We need the back wall of a bench pump's steel case. It holds the mains inlet, a circuit board and its socket, and lets out the warm air of a 45 W device.

Positions are from the case's centre plane (x) and the bench (z), in mm:
- Floor: 1.5 stainless sheet, top face at z 21.5, ending 1.5 in front of this wall's outer face. The joint is permanent. The floor's own side flanges, 149.6 across their outer faces, stand up to z 38; at this end they are cut back at 45° from z 23.
- Mains inlet: body 27.1 × 47.1 at (36, 94), M3 screws 20 to each side.
- Board: four M3 posts at (±45, 131 and 185).
- D-sub socket, shell about 17.5 × 8, at (22, 137); its screws 12.5 to each side.
- M4 earth stud at (−2, 94).
- Cover: 149.6 wide inside, ceiling at 221.8, inner corners R10. Its M4 screws enter from each side at z 54 and 194, 9.5 in front of the outer face.

IP31, wiped with ethanol, 2,000 a year.

One fold does most of the work here. The sheet is 304, 1.5 mm, like the floor it joins, so the two can be spot-welded. A 16 mm lap at the foot lies on the floor and gives the welds their room.

The outline and all openings are laser-cut in one go. Side flanges 18 mm deep take the cover's screws in clinch nuts, and stiffen the wall against plugs being pushed in. They stop 12 mm below the top, where the wall widens to 149 mm with 9.7 mm corners and closes the cover's shoulders.

For cooling I cut 25 upright slots, 24 mm long. Thirteen sit in a row near the top, where warm air gathers; twelve are lower down, beside the inlet. Each is 2.4 mm wide, so the 2.5 mm probe for IP3X stays out. The inlet's opening is 27.5 x 47.5 mm, 0.4 over its body.

The part in CadQuery (millimetres):

```python
"""Rear panel."""

import cadquery as cq

WIDTH, DEPTH, TOP, FOOT_H = 152, 240, 223, 20
SHEET, BEND_R, COVER_T, COVER_R = 1.5, 1.5, 1.2, 11.2
OVERHANG = 3
REAR = DEPTH - OVERHANG
INSIDE, CEILING, FLOOR = WIDTH / 2 - COVER_T, TOP - COVER_T, FOOT_H + SHEET
STRIP = INSIDE - SHEET - BEND_R
SCREW_IN = 9.5
FLANGE, FLANGE_END, FLANGE_SHORT, LAP = 18, 12, 0.5, 16
EAR, EAR_PLAY = 10.5, 0.3  # above the flanges, the panels fill the cover's shoulders
LOW_SCREW, HIGH_SCREW = 54, 194
CHASSIS_TOP = CEILING - 0.7
M4_NUT_HOLE = 5.4
M3_NUT_HOLE = 4.2
M3_CLEAR = 3.4
VENT_W, VENT_L, VENT_PITCH = 2.4, 24, 7
REAR_VENTS = [(k * VENT_PITCH, z) for z in (64, 96) for k in range(-8, -2)] + [(k * VENT_PITCH, 203) for k in range(-6, 7)]
DRIVER_Z = 158
DRIVER_HOLES = [(x, y) for x in (-45, 45) for y in (-27, 27)]
SOCKET_AT = (22, -21)
SOCKET_CUT = (18.6, 9.4)
JACKS = [(-12.5, 0), (12.5, 0)]
INLET_AT = (36, 94)
INLET_CUT = (27.5, 47.5)
INLET_SCREWS = (-20, 20)
EARTH_AT = (-2, 94)
COVER_SCREWS = [(REAR - SCREW_IN, LOW_SCREW), (REAR - SCREW_IN, HIGH_SCREW)]

outer = BEND_R + SHEET
ear_z = CHASSIS_TOP - EAR

# The wall and the lap on the floor, bent from one strip
strip = (
    cq.Workplane("YZ")
    .moveTo(REAR - LAP, FLOOR)
    .lineTo(REAR - outer, FLOOR)
    .tangentArcPoint((REAR, FLOOR + outer), relative=False)
    .lineTo(REAR, ear_z)
    .lineTo(REAR - SHEET, ear_z)
    .lineTo(REAR - SHEET, FLOOR + outer)
    .tangentArcPoint((REAR - outer, FLOOR + SHEET), relative=False)
    .lineTo(REAR - LAP, FLOOR + SHEET)
    .close()
    .extrude(STRIP, both=True)
)

ears = (
    cq.Workplane("XY", origin=(0, REAR - SHEET / 2, ear_z))
    .box(2 * (INSIDE - EAR_PLAY), SHEET, EAR, centered=(True, True, False))
    .edges("|Y and >Z")
    .fillet(COVER_R - COVER_T - EAR_PLAY)
)

# The side flanges, with the wall between them
flange_z = FLOOR + outer + FLANGE_SHORT
rise = FLANGE - outer
flanges = (
    cq.Workplane("XY", origin=(0, 0, flange_z))
    .moveTo(-INSIDE, REAR - FLANGE)
    .lineTo(-INSIDE, REAR - outer)
    .tangentArcPoint((-STRIP, REAR), relative=False)
    .lineTo(STRIP, REAR)
    .tangentArcPoint((INSIDE, REAR - outer), relative=False)
    .lineTo(INSIDE, REAR - FLANGE)
    .lineTo(INSIDE - SHEET, REAR - FLANGE)
    .lineTo(INSIDE - SHEET, REAR - outer)
    .tangentArcPoint((STRIP, REAR - SHEET), relative=False)
    .lineTo(-STRIP, REAR - SHEET)
    .tangentArcPoint((SHEET - INSIDE, REAR - outer), relative=False)
    .lineTo(SHEET - INSIDE, REAR - FLANGE)
    .close()
    .extrude(CHASSIS_TOP - FLANGE_END - flange_z)
)
mitre = (
    cq.Workplane("YZ")
    .polyline([(REAR - outer, flange_z), (REAR - FLANGE, flange_z), (REAR - FLANGE, flange_z + rise)])
    .close()
    .extrude(INSIDE, both=True)
)

sheet = strip.union(ears).union(flanges.cut(mitre))

# What is cut from the wall
inlet = (
    cq.Workplane("XZ", origin=(INLET_AT[0], REAR, INLET_AT[1]))
    .rect(*INLET_CUT)
    .extrude(SHEET)
    .edges("|Y")
    .fillet(1)
)
inlet_screws = (
    cq.Workplane("XZ", origin=(INLET_AT[0], REAR, INLET_AT[1]))
    .pushPoints([(x, 0) for x in INLET_SCREWS])
    .circle(M3_NUT_HOLE / 2)
    .extrude(SHEET)
)
driver_holes = (
    cq.Workplane("XZ", origin=(0, REAR, DRIVER_Z))
    .pushPoints(DRIVER_HOLES)
    .circle(M3_NUT_HOLE / 2)
    .extrude(SHEET)
)
socket_origin = (SOCKET_AT[0], REAR, DRIVER_Z + SOCKET_AT[1])
socket = (
    cq.Workplane("XZ", origin=socket_origin)
    .rect(*SOCKET_CUT)
    .extrude(SHEET)
    .edges("|Y")
    .fillet(2.5)  # D-sub, shell E
)
jacks = cq.Workplane("XZ", origin=socket_origin).pushPoints(JACKS).circle(M3_CLEAR / 2).extrude(SHEET)
earth = cq.Workplane("XZ", origin=(0, REAR, 0)).pushPoints([EARTH_AT]).circle(2).extrude(SHEET)
vents = cq.Workplane("XZ", origin=(0, REAR, 0)).pushPoints(REAR_VENTS).slot2D(VENT_L, VENT_W, 90).extrude(SHEET)

for opening in (inlet, inlet_screws, driver_holes, socket, jacks, earth, vents):
    sheet = sheet.cut(opening)

cover_screws = cq.Workplane("YZ").pushPoints(COVER_SCREWS).circle(M4_NUT_HOLE / 2).extrude(INSIDE, both=True)

result = sheet.cut(cover_screws)
```
